This post carries the left end of a bench robot's bridge beam above its base; both meet the post's inner face, and positions (y back, z up) run from that face's lower front corner. The base, 110 mm high, has M6 threads at y 20 and 85, z 30 and 80, and 6 mm dowels standing out 6 mm at (98, 30) and (36, 80); the beam, z 473 to 578 and 105 deep, has M6 threads at y 61 and 85 and dowels at y 70, all at z 484 and 565. Sideways force at the beam is 105 N with 0.05 mm of sway allowed, a 3 kg case hangs on M5 screws at the outer face (y 98, z 219 and 379), seven cables of up to 4 mm pass hidden from (72, 55) to (72, 524.5), and a 2 mm cap ends level with the beam; 300 a year. The inner face also carries the X home sensor on M3 screws (y 9.5, z 515.5 and 533.5), whose 2 mm lead goes in at (24, 524.5) and out at (38, 55); a 4 mm air tube comes in with the cables and leaves at (84, 132). The beam's cover takes two M4 screws in the front face, 25 mm out from the inner face at z 508.5 and 540.5, and a key for the X belt's tension screw passes right through at (39, 524.5).

Hidden cables and stiffness both ask for a hollow section, so I extrude it in 6063 and saw it to 576 mm. It is 30 x 105 mm, as deep as the beam, with 6 mm side walls and two chambers of 18 x 37.5 mm. Over the free 363 mm the sway is 105 x 363³ / (12 x 70,000 x 200,000) = 0.03 mm.

The front and rear edges are solid for 13 mm. The rear one takes the M5 threads of the hanging case and one dowel hole; both take the cap's screws.

M6 heads bear inside on the inner wall and go in through 11 mm holes in the outer one, so the walls are not squeezed together. In each dowel pair the lower hole is round and the upper one a slot pointing at it, which takes up errors in spacing. Two 24 mm openings let the cables in and out. Smaller holes and shallow grooves complete it.

The part in CadQuery (millimetres):

```python
"""Left column."""

import math
import cadquery as cq

PITCH = {3: 0.5, 4: 0.7, 5: 0.8}
CLEAR = {6: 6.6}
SINK_D = {6: 11}
DOWEL_OUT = 6
DOWEL_FREE = 6.02
DOWEL_SLOT = 2  # the second dowel of a pair stands in a slot that is so much longer than wide
BASE_W = 660
BASE_H = 110
FOOT_H = 25
DECK_Z = FOOT_H + BASE_H
SIDE_WEBS = (30, 80)  # heights of the solid webs that take screws
TENSION_Z = 7
SENSOR_HOLES = (-9, 9)
CAP_T = 2
COLUMN_W, COLUMN_D, COLUMN_Y, COLUMN_WALL = 30, 105, 380, 6
BEAM_TOP = 603
BEAM_MID = 549.5
WEB_Y = 46  # from the columns' front to the rail seats
COLUMN_BOLT_Y = (20, 85)
BEAM_BOLTS = [(y, z) for y in (61, 85) for z in (-40.5, 40.5)]
COLUMN_DOWELS, BEAM_DOWELS = [(36, SIDE_WEBS[1]), (98, SIDE_WEBS[0])], [(70, z) for _, z in BEAM_BOLTS[:2]]
COLUMN_CAP_Y = (7.5, 97.5)
WAY_Y = 452
WAY_Z = 80
WAY_D = 24
AIR_WAY_Y = 464
X_SENSOR_WAY, SENSOR_WAY_Y, LEAD_D = (24, 0), 38, 7  # the X sensor's lead goes down the left column's front chamber
BEAM_COVER_X, BEAM_COVER_Z = 355, (-16, 16)
X_SENSOR_Y = 9.5
CLEANER_PLATE_T = 6
AIR_Z = 16
CASE_Z = 174
BRACKET_Z = (70, 230)
BRACKET_COLUMN_Y = 98
GROMMETS = {"Air grommet": (9, 5, 4)}


def about(centres, spots):
    """A hole pattern, repeated about each centre."""
    return [(a + x, b + y) for a, b in centres for x, y in spots]


def holes(body, face, d, depth, spots):
    return body.cut(face.pushPoints(spots).circle(d / 2).extrude(-depth, combine=False))


def tapped(body, face, m, depth, spots):
    """Blind threads, with the tap drill three pitches deeper."""
    body = holes(body, face, m, depth, spots)
    return holes(body, face, m - PITCH[m], depth + 3 * PITCH[m], spots)


def reamed(body, face, d, depth, spots):
    """Blind dowel holes, which end in the drill's point."""
    body = holes(body, face, d, depth, spots)
    point = cq.Solid.makeCone(d / 2, 0, 0.3 * d, cq.Vector(0, 0, -depth), cq.Vector(0, 0, -1))
    return body.cut(face.pushPoints(spots).eachpoint(lambda loc: point.moved(loc), useLocalCoordinates=True))


def dowel_slots(body, face, wall, pairs):
    """Slots through a wall; each points at the round hole of its pair, so its dowel only sets the direction."""
    for (hole_y, hole_z), (y, z) in pairs:
        angle = math.degrees(math.atan2(z - hole_z, y - hole_y))
        slot = face.pushPoints([(y, z)]).slot2D(DOWEL_SLOT + DOWEL_FREE, DOWEL_FREE, angle)
        body = body.cut(slot.extrude(-wall, combine=False))
    return body


COLUMN_DOWEL_PAIRS = [COLUMN_DOWELS[::-1], about([(0, BEAM_MID - FOOT_H)], BEAM_DOWELS)]  # in each pair a round hole below, a slot above
AIR_WAY_Z = DECK_Z + CLEANER_PLATE_T + AIR_Z


def make_left_column():
    top, mid = BEAM_TOP - CAP_T - FOOT_H, BEAM_MID - FOOT_H

    # faces of the column, each with its normal out of the material
    inner = cq.Workplane("YZ")
    sink = cq.Workplane("YZ", origin=(COLUMN_WALL - COLUMN_W, 0, 0))
    outer = cq.Workplane(cq.Plane(origin=(-COLUMN_W, 0, 0), xDir=(0, -1, 0), normal=(-1, 0, 0)))
    front = cq.Workplane("XZ")
    upper = cq.Workplane("XY", origin=(0, 0, top))

    # profile with two chambers and grooves along both sides
    post = cq.Workplane("XY", origin=(-COLUMN_W, 0, 0)).box(COLUMN_W, COLUMN_D, top, centered=False)
    for y0, y1 in ((13, COLUMN_D / 2 - 2), (COLUMN_D / 2 + 2, COLUMN_D - 13)):
        post = post.cut(
            cq.Workplane("XY")
            .center(-COLUMN_W / 2, (y0 + y1) / 2)
            .rect(COLUMN_W - 2 * COLUMN_WALL, y1 - y0)
            .extrude(top)
        )
    post = post.cut(
        cq.Workplane("XY")
        .pushPoints([(x, y) for x in (-COLUMN_W, 0) for y in (5, 30, 75)])
        .rect(2.4, 2)
        .extrude(top)
    )
    post = post.edges("|Z").fillet(0.5)

    # screws and dowels of the base and the beam
    bolts = [(y, z) for y in COLUMN_BOLT_Y for z in SIDE_WEBS] + about([(0, mid)], BEAM_BOLTS)
    post = holes(post, inner, CLEAR[6], COLUMN_WALL, bolts)
    post = holes(post, sink, SINK_D[6], COLUMN_WALL, bolts)
    post = reamed(post, inner, DOWEL_FREE, DOWEL_OUT + 1, [hole for hole, _ in COLUMN_DOWEL_PAIRS])
    post = dowel_slots(post, inner, COLUMN_WALL, COLUMN_DOWEL_PAIRS)

    # threads for the cap and the beam cover
    post = tapped(post, upper, 4, 8, [(-COLUMN_W / 2, y) for y in COLUMN_CAP_Y])
    post = tapped(post, front, 4, 9, [(BASE_W / 2 - BEAM_COVER_X, mid + z) for z in BEAM_COVER_Z])

    # ways for leads and air, the X sensor and the bracket
    post = holes(post, inner, WAY_D, COLUMN_WALL, [(WAY_Y - COLUMN_Y, z) for z in (WAY_Z - FOOT_H, mid)])
    post = holes(post, inner, GROMMETS["Air grommet"][0], COLUMN_WALL, [(AIR_WAY_Y - COLUMN_Y, AIR_WAY_Z - FOOT_H)])
    post = tapped(post, inner, 3, 7, [(X_SENSOR_Y, mid + z) for z in SENSOR_HOLES])
    post = holes(post, inner, LEAD_D, COLUMN_WALL, [(X_SENSOR_WAY[0], mid + X_SENSOR_WAY[1]), (SENSOR_WAY_Y, WAY_Z - FOOT_H)])
    post = holes(post, inner, 6.5, COLUMN_W, [(WEB_Y - TENSION_Z, mid)])  # for the key that tensions the X belt
    post = tapped(post, outer, 5, 13, [(-BRACKET_COLUMN_Y, CASE_Z - FOOT_H + z) for z in BRACKET_Z])
    return post


result = make_left_column()
```
